- Carries a toy robot's head on its body and lets a child tilt it 15° and turn it 45° each way. 60,000 a year, indoors.
- Datum: centre of the foot, heights upward.
- Body: a flat floor in a 24.3 mm round recess; two 2.3 × 8 screws come up through 3 mm of floor at ±7.4 mm across.
- Head: its seat takes a 32 mm ball centred at 24.3, and touches it from 5 to 6.4 mm below that centre. The seat's mouth clears a neck of 25 mm at full tilt.
- A 21 × 2.5 O-ring, its cord's centre on a 23.5 mm circle at height 18.3, presses outward from inside and should be squeezed by about a fifth.
- Four 5 mm posts of the head stand round the ball at ±18.4 across and ±10.6 fore and aft, up to height 32.1, where the flange of the clamp that holds the O-ring lies on them. The posts may serve as end stops.
- A plug of 13.5 × 3.5 mm, long side fore and aft, drops through.
- Loads: 0.6 N m of friction; a 90 N pull upward.

The O-ring settles the hollow. Its cord reaches 14.4 mm from the ball's centre, so an inner radius of 14 squeezes it by 0.44 of 2.5 mm and leaves a 2 mm wall under the 32 mm ball. Only the lower half of the ball is needed, which lets a core draw out of it upward.

I mould it in ABS. Two splits form the ball and the three rings of the stem.

Two teeth, 6 mm wide and 20 mm out, stand fore and aft on the ball's edge. A post lies 60° away; half a post and half a tooth take up 5.5 mm at 21 mm, or 15°, so the turn ends at 45°. A 2 mm edge is a poor root for a stop, so each tooth stands on a foot that spans 64° at its rim.

The clamp's flange, 7.8 mm above the ball's centre, sets the teeth's height. With the head turned to its end and tilted fully toward a tooth, the corner of a tooth 3 mm high would rise to 8.1 mm, and the tilt would end at 14°. So the teeth and their feet are 2.5 mm high: the corner rises to 7.65 mm and clears the flange by 0.15 mm.

The screw bosses grow out of the stem's wall and leave about 10 mm between them for the plug. Each screw goes 5 mm in. Its point takes 1.8 mm of that, which leaves 3.2 mm of full thread for its 45 N: a shear of 2 MPa, which ABS bears easily.

The part in CadQuery (millimetres):

```python
"""Neck."""

from math import radians, tan
import cadquery as cq

DRAFT = 0.6  # degrees, on bosses, ribs and bores
PILOT = 1.8
BOSS = 5
NECK_Z = 85.1
NECK_R = 12
NECK_SCREW_X = 7.4
BALL_Z = 109.4
BALL_R = 16
BOWL_R = 14
BALL_FOOT = (BALL_R ** 2 - (NECK_R + 0.5) ** 2) ** 0.5  # so far under its centre the ball meets the neck
STOP_W, STOP_R, STOP_H, STOP_FOOT_R, STOP_FOOT = 6, 20, 2.5, 18.2, 60  # two teeth end the turn, each on a foot whose sides would span so many degrees at y = STOP_R
SIDES = (-1, 1)


def post(x, y, root, tip, d, draft=DRAFT):
    """A boss or core pin along z, d across at its tip and wider toward its root."""
    length = abs(tip - root)
    return cq.Solid.makeCone(d / 2, d / 2 + length * tan(radians(draft)), length, cq.Vector(x, y, tip), cq.Vector(0, 0, root - tip))


def pad(x, y, root, tip, w, l, r, draft=1.0):
    """A rib or pocket along z, w by l at its tip and wider toward its root."""
    grow = abs(tip - root) * tan(radians(draft))
    foot = cq.Sketch().rect(w + 2 * grow, l + 2 * grow).vertices().fillet(r + grow)
    end = cq.Sketch().rect(w, l).vertices().fillet(r)
    return (
        cq.Workplane("XY", origin=(x, y, root))
        .placeSketch(foot, end.moved(cq.Location(cq.Vector(0, 0, tip - root))))
        .loft(ruled=True)
    )


def turned(points):
    """Radius, height and, if given, an edge radius of 1 at each corner, revolved about z."""
    rounded = [p[1] for p in points if len(p) > 2]
    outline = [(p[0], p[1]) for p in points]
    profile = (
        cq.Sketch()
        .polygon(outline + outline[:1])
        .vertices()
        .filter(lambda v: any(abs(v.Center().y - z) < 1e-4 for z in rounded))
        .fillet(1)
    )
    return cq.Workplane("XZ").placeSketch(profile).revolve(360, (0, 0, 0), (0, 1, 0))


r, centre = NECK_R, BALL_Z - NECK_Z
top = centre - BALL_FOOT
rim = cq.Workplane("XY", origin=(0, 0, centre))

neck = turned([(0, 0), (r, 0), (r, 3.8, 1), (r - 0.6, 5), (r + 0.05, 6.1, 1), (r + 0.05, 8.6, 1), (r - 0.5, 9.6), (r + 0.45, 10.8, 1), (r + 0.5, top + 1), (0, top + 1)])
neck = neck.union(rim.sphere(BALL_R, angle1=-90, angle2=0, combine=False))

# two teeth meet the clamp's posts, so that the wires can't be wound up
flank = STOP_R * tan(radians(STOP_FOOT / 2))
wedges = (
    rim.polyline([(-flank, -STOP_R), (flank, -STOP_R), (STOP_W / 2, 0), (flank, STOP_R), (-flank, STOP_R), (-STOP_W / 2, 0)])
    .close()
    .extrude(STOP_H, combine=False)
)
teeth = (
    rim.circle(STOP_FOOT_R)
    .extrude(STOP_H, combine=False)  # low enough to pass under the clamp's flange at full tilt
    .intersect(wedges)
    .union(rim.rect(STOP_W, 2 * STOP_R).extrude(STOP_H, combine=False))
    .cut(rim.circle(BOWL_R + 0.1).extrude(STOP_H, combine=False))
)
neck = neck.union(teeth)

neck = neck.cut(rim.sphere(BOWL_R, angle1=-90, angle2=0, combine=False))
neck = neck.cut(cq.Workplane(obj=post(0, 0, centre, 0, 2 * r - 5.4, 1)))

for side in SIDES:
    neck = neck.union(pad(side * (NECK_SCREW_X + 0.9), 0, 0, 8.5, BOSS + 1.2, BOSS - 0.2, 2.2, DRAFT))
for side in SIDES:
    neck = neck.cut(cq.Workplane(obj=post(side * NECK_SCREW_X, 0, 0, 7.3, PILOT - 0.1)))

result = neck
```
